We press lightly on a carton's lid so that it cannot shift while the robot swings. Please design the piece that spreads the clamp cylinder's push over the lid. Origin: the middle of the cylinder's yoke; x backwards.

The yoke is 110 × 44 mm, long side along x, with M6 threads at (±24, ±13). A 3 mm guard plate lies between it and your part. Two rubber pads, 86 × 108 × 6 mm, are glued underneath at (−13, ±100). The lid spans y = ±160. A fixed plate, open within y = ±112 to let the yoke through, stands at x = 33.5, and your part moves up and down in front of it.

The push is 200 N. Two of the four M8 screws that hold the gripper, with 13 mm heads, must go up past your part at (−48, ±36). Make it light, as it moves with every carton. 400 a year.

The job needs a wide, light tray, so it is cut from 3.04 mm sheet by laser and folded once. 5052-H32 takes the bend, with an inside radius of 4 mm, without cracking.

It is 312 mm long, to carry both pads within the lid, and 96 mm wide, with its rear edge 1.5 mm short of the fixed plate. Each pad pushes with 100 N, 78 mm outside the yoke. Flat sheet would bend by about 1 mm there. The front edge is folded up to a 26 mm lip, which raises the section's second moment from 225 to about 12,800 mm⁴.

Two 16 mm holes let the M8 screws and their driver through. They come within 1 mm of the bend and would be pulled out of round by it, so they are drilled after folding. Four M6 × 16 button-head screws hold the shoe from below. Their heads are 3.3 mm high and stay 2.7 mm clear of the lid. The heads of socket screws are 6 mm high, level with the pads' faces. That would leave no gap, so the steel would press on the lid as soon as the rubber or the sheet gives. The part is anodised.

CAD program (CadQuery, mm):

```python
"""Clamp shoe. z is up; the middle of the yoke lies at x = -8, y = 0, and the shoe's underside at z = -270.1."""

import cadquery as cq

CLEARANCE = {3: 3.4, 4: 4.5, 5: 5.5, 6: 6.6, 8: 9, 10: 11, 12: 13.5, 16: 18}

DRIVER_HOLE = 16
DRIVER_POINTS = [(-56, -36), (-56, 36)]
UPRIGHT_Z = (-450, -20)
BAR_H = 38.1
BAR_Z = UPRIGHT_Z[0] - BAR_H
CARTON = 222, 320, 212
CARTON_TOP = BAR_Z + CARTON[2]
YOKE_X = -8
YOKE_HOLES = [(YOKE_X + u, v) for u in (-24, 24) for v in (-13, 13)]
PAD_T, SHOE_T, SHOE_R, SHOE_X, SHOE_HALF, SHOE_LIP = 6, 3.04, 4, (-72, 24), 156, 26
SHOE_Z = CARTON_TOP + PAD_T
SHOE_BOLT = 6  # button heads, 3.3 high, to stay clear of the lid

front, rear = SHOE_X
shoe = (
    cq.Workplane("XZ")
    .polyline([
        (front, SHOE_Z + SHOE_LIP),
        (front, SHOE_Z),
        (rear, SHOE_Z),
        (rear, SHOE_Z + SHOE_T),
        (front + SHOE_T, SHOE_Z + SHOE_T),
        (front + SHOE_T, SHOE_Z + SHOE_LIP),
    ])
    .close()
    .extrude(SHOE_HALF, both=True)
    .edges(cq.selectors.NearestToPointSelector((front, 0, SHOE_Z)))
    .fillet(SHOE_R + SHOE_T)
    .edges(cq.selectors.NearestToPointSelector((front + SHOE_T, 0, SHOE_Z + SHOE_T)))
    .fillet(SHOE_R)
)

holes = (
    cq.Workplane("XY", origin=(0, 0, SHOE_Z))
    .pushPoints(DRIVER_POINTS)
    .circle(DRIVER_HOLE / 2)
    .extrude(SHOE_T)
    .pushPoints(YOKE_HOLES)
    .circle(CLEARANCE[SHOE_BOLT] / 2)
    .extrude(SHOE_T)
)

result = shoe.cut(holes)
```
